- Floor and sides of the drawer that holds a cart's switchgear.
- Datum: the drawer's rear end, its underside and its centre line.
- It runs between two slides whose faces are 580 mm apart. Each slide has M6 threads 30, 150 and 270 mm from the rear, in two rows, 9 and 45 mm up.
- A mounting plate stands on four posts 15 mm high, 27 and 233 mm from the rear and 263 mm to each side. The posts take M6 screws.
- The tallest gear reaches 219 mm up. The opening that the drawer passes ends 265 mm up.
- The bay is 360 mm deep, and cables need about 45 mm behind the drawer.
- Contents about 14 kg, drawn out 230 mm.
- 60 a year.

Floor and sides are one U of sheet, bent twice. The corners that carry the weight to the slides are then solid metal, not welds. DC01 of 1.9 mm bends to a 2 mm inside radius and is stiff enough for 14 kg spread over two slides.

The U is 580 mm wide outside, to meet the slides. At 230 mm high it clears the tallest gear by 11 mm and passes the opening with 35 mm over. At 310 mm long it leaves 50 mm of the bay for the cables.

Each side has three 6.6 mm holes, 45 mm up. The slides' lower row would put the screws under the mounting plate, where no key reaches once the plate is in; the upper row lies above it. Four more holes in the floor take the posts' screws.

The ends stay open for a front and a back to be welded in. Powder coating follows.

The part in FreeCAD (millimetres):

```python
"""Box shell.

x counts from the middle of the cart, so the drawer's rear end lies at x = 320; y counts from the drawer's centre line and z from its underside.
BOX_LOW and SLIDE_Z are heights above the ground.
"""

import math

import FreeCAD as App
import Part
from FreeCAD import Vector

THIN = 1.9
BOX_W = 580
BOX_D = 310
BOX_H = 230
BOX_FACE = 630
BOX_LOW = 143
BOX_BACK = BOX_FACE - BOX_D
BEND_R = 2
SLIDE_Z = 170
SLIDE_SCREWS = (30, 150, 270)
SLIDE_ROW = 18
BACKPLATE_X = 450
POSTS = (206, 526)


def u_section(width, height, t, r):
    """A channel of sheet, open at the top, with its underside on y = 0."""
    w = width / 2
    bend = r + t
    c = w - bend

    def line(x0, y0, x1, y1):
        return Part.LineSegment(Vector(x0, y0, 0), Vector(x1, y1, 0)).toShape()

    def corner(side, radius):
        k = radius * math.sqrt(0.5)
        return Part.Arc(
            Vector(side * (c + radius), bend, 0),
            Vector(side * (c + k), bend - k, 0),
            Vector(side * c, bend - radius, 0),
        ).toShape()

    return Part.Face(Part.Wire([
        line(-w, height, -w, bend),
        corner(-1, bend),
        line(-c, 0, c, 0),
        corner(1, bend),
        line(w, bend, w, height),
        line(w, height, w - t, height),
        line(w - t, height, w - t, bend),
        corner(1, r),
        line(c, t, -c, t),
        corner(-1, r),
        line(t - w, bend, t - w, height),
        line(t - w, height, -w, height),
    ]))


def grid(size, at=(0, 0)):
    return [(at[0] + i * size[0] / 2, at[1] + j * size[1] / 2) for i in (-1, 1) for j in (-1, 1)]


shell = u_section(BOX_W, BOX_H, THIN, BEND_R).extrude(Vector(0, 0, BOX_D))
# section x along y, section y along z, length along x
shell.Placement = App.Placement(Vector(BOX_BACK, 0, 0), App.Rotation(Vector(1, 1, 1), 120))

holes = [Part.makeCylinder(6.6 / 2, THIN + 2, Vector(x, y, -1)) for x, y in grid(POSTS, (BACKPLATE_X, 0))]
holes += [
    Part.makeCylinder(6.6 / 2, 2 * BOX_W, Vector(BOX_BACK + x, -BOX_W, SLIDE_Z + SLIDE_ROW - BOX_LOW), Vector(0, 1, 0))
    for x in SLIDE_SCREWS
]

result = shell.cut(holes)
Part.show(result)
```
